Six 10 kV tap leads of a transformer's middle phase cross above the upper beam on their way to a switch, and must be kept apart from the 400 V terminal that stands between them. They are gripped from below and above by two equal pieces, 240 a year, which rest on two wooden posts, 40 mm square and bored for M12, that stand 50 mm to each side of the terminal's middle line. From that line the leads lie level at 100, 120 and 140 mm to each side and are 13.2 mm across their soft paper covering; the terminal is 100 mm wide, and every lead needs at least 40 mm to it and 30 mm to any bolt, in hot oil.

Two equal halves with matching grooves hold the leads, so one part serves as base and as cap. Each is a beech strip, 320 × 40 × 22 mm, sawn from planed stock. Beech insulates, and the grooves are simple to cut in it.

The six grooves keep the leads at their given places, where the nearest surface is 43 mm from the terminal's edge. They have a radius of 8 mm and a depth of 6.3 mm, so a closed pair squeezes each 13.2 mm lead by 0.6 mm and grips it without a separate tie. Under each groove 15.7 mm of wood is left, and 12 mm beyond the outermost one.

Both 13.5 mm bolt holes lie in the free middle, over the posts. There the M12 bolts clamp the pair and stay 37 mm clear of the nearest lead.

The part in build123d (millimetres):

```python
"""Top cleat."""

from build123d import *

CLEAR = {6: 6.6, 10: 11, 12: 13.5, 16: 18, 20: 22, 24: 25}  # holes for screws
BAR_W, BAR_T = 100, 12
LEAD_D = 13.2  # a tap lead: 50 mm2 of copper under about 2 of paper
LINE_D = 15.6  # a line or star lead: the winding's own two strands under crepe paper, drawn round
RAIL_H = 40
CLEAT_T = 22
BAR_NOTCH = BAR_W + 6
GROOVE_D, GROOVE_BITE = 16, 0.3  # a pair of grooves squeezes a lead's crepe paper by 0.6
GROOVE_DEPTH, STAR_GROOVE_DEPTH = (d / 2 - GROOVE_BITE for d in (LEAD_D, LINE_D))
LANE_PITCH, MIDDLE_LANE, OUTER_LANE = 20, 100, 235  # the tap leads rise side by side, 40 or more from the LV terminals and their links
LANES = ([-OUTER_LANE - k * LANE_PITCH for k in range(6)][::-1],
         sorted(s * (MIDDLE_LANE + k * LANE_PITCH) for s in (-1, 1) for k in range(3)),
         [OUTER_LANE + k * LANE_PITCH for k in range(6)])
TOP_BOLT_Y = (-50, 50)
TOP_CLEAT = dict(length=2 * (LANES[1][-1] + LANE_PITCH), thickness=CLEAT_T, bolts=TOP_BOLT_Y, leads=LANES[1])
STANDING = (Align.CENTER, Align.MIN)


def rail(length, thickness, bolts, bars=(), leads=()):
    """A beech rail along x, notched on its upper face for bars or leads."""
    with BuildPart() as p:
        with BuildSketch(Plane.XZ):
            Rectangle(length, thickness, align=STANDING)
            for x in bars:
                with Locations((x, thickness)):
                    Rectangle(BAR_NOTCH, 2 * BAR_T, mode=Mode.SUBTRACT)
            for x in leads:
                with Locations((x, thickness + GROOVE_D / 2 - GROOVE_DEPTH)):
                    Circle(GROOVE_D / 2, mode=Mode.SUBTRACT)
        extrude(amount=RAIL_H / 2, both=True)
        with Locations(*[(x, 0) for x in bolts]):
            Hole(CLEAR[12] / 2)
    return p.part


result = rail(**TOP_CLEAT)
```
